- Grips one folded drone arm against its neighbour while the aircraft is handled; straps take over for transport.
- Datum: centre of the mounting face.
- Mount: two M5 threads, 14 mm above and below the datum, for M5 x 20 button-head screws.
- The arm is a 60 mm round tube. It arrives square to the face and comes to rest with its axis 54 mm out.
- It must snap in and pull out by hand, without scratching the tube.
- Self-adhesive rubber feet, 10 across and 3 high, are in stock.
- Years of sun and rain.
- 300 a year.

The tube comes straight at the face, so the clip is a U, open outward, with a 61 mm mouth for the 60 mm tube. A rubber foot sits in each jaw, 15 mm past the tube's centre, sunk 1 mm. The feet stand 57 mm apart, so each side gives 1.5 mm as the tube passes, and the tube then lies behind them with 0.5 mm of room in the smooth U. The jaws' tips flare to guide it in.

At 300 a year a mould doesn't pay for so plain a piece, so I print it in ASA, which stands sunlight. It is printed lying flat, 20 mm thick, so that the jaws bend along the layers and don't peel them apart. The jaws are 6.5 mm thick and thicken toward the base. The screws' heads are sunk below the floor of the U, clear of the tube.

The part in build123d (millimetres):

```python
"""Stow clip. Its U, open along x, takes the folded front arm, which snaps in behind a rubber pad on each jaw.

It is drawn lying flat: the mounting face is x = 0, with its centre, the datum, at (0, 0, 10), and y is up when it is mounted."""

from build123d import *

TUBE_D = 60
CLIP_FACE = 61
CLIP_SCREW = 14
CLIP_T = 20
CLIP_CENTRE = 115
CLIP_TIP = 147
X = Vector(1, 0, 0)
Y = Vector(0, 1, 0)
STAND = (Align.CENTER, Align.CENTER, Align.MIN)
CLEAR = {3: 3.4, 4: 4.5, 5: 5.5, 6: 6.6, 8: 9, 10: 10.5}


def along(at, direction):
    """A frame at a point, with its z along a direction."""
    return Plane(Vector(at), z_dir=Vector(direction)).location


def boss(at, direction, d, length, mode=Mode.ADD):
    with Locations(along(at, direction)):
        Cylinder(d / 2, length, align=STAND, mode=mode)


def outline(points, plane=Plane.XY):
    """A sketch through points (u, v) or (u, v, corner radius)."""
    flat = [p[:2] for p in points]
    if sum(a[0] * b[1] - b[0] * a[1] for a, b in zip(flat, flat[1:] + flat[:1])) < 0:
        flat.reverse()
    with BuildSketch(plane) as sketch:
        Polygon(*flat, align=None)
        for u, v, r in (p for p in points if len(p) == 3):
            fillet(sketch.vertices().sort_by_distance((u, v, 0))[0], r)
    return sketch.sketch


CLIP_PAD, CLIP_PAD_X, CLIP_PAD_Y = (10, 3), CLIP_CENTRE - CLIP_FACE + 15, TUBE_D / 2 + 1.5

r, tip, centre = TUBE_D / 2, CLIP_TIP - CLIP_FACE, CLIP_CENTRE - CLIP_FACE
with BuildPart() as part:
    with BuildSketch():
        add(outline([(0, -45), (8, -45, 3), (30, -37, 20), (tip, -37, 2), (tip, 37, 2), (30, 37, 20), (8, 45, 3), (0, 45)]))
        with Locations((centre + 40, 0)):
            SlotCenterToCenter(80, 2 * r + 1, mode=Mode.SUBTRACT)
        add(outline([(tip - 8, r), (tip + 1, r + 4), (tip + 1, -r - 4), (tip - 8, -r)]), mode=Mode.SUBTRACT)
    extrude(amount=CLIP_T)
    for y in (CLIP_SCREW, -CLIP_SCREW):
        boss((0, y, CLIP_T / 2), X, CLEAR[5], 40, Mode.SUBTRACT)
        boss((10, y, CLIP_T / 2), X, 10, 40, Mode.SUBTRACT)
    boss((CLIP_PAD_X, -CLIP_PAD_Y, CLIP_T / 2), Y, CLIP_PAD[0] + 0.4, 2 * CLIP_PAD_Y, Mode.SUBTRACT)

result = part.part
```
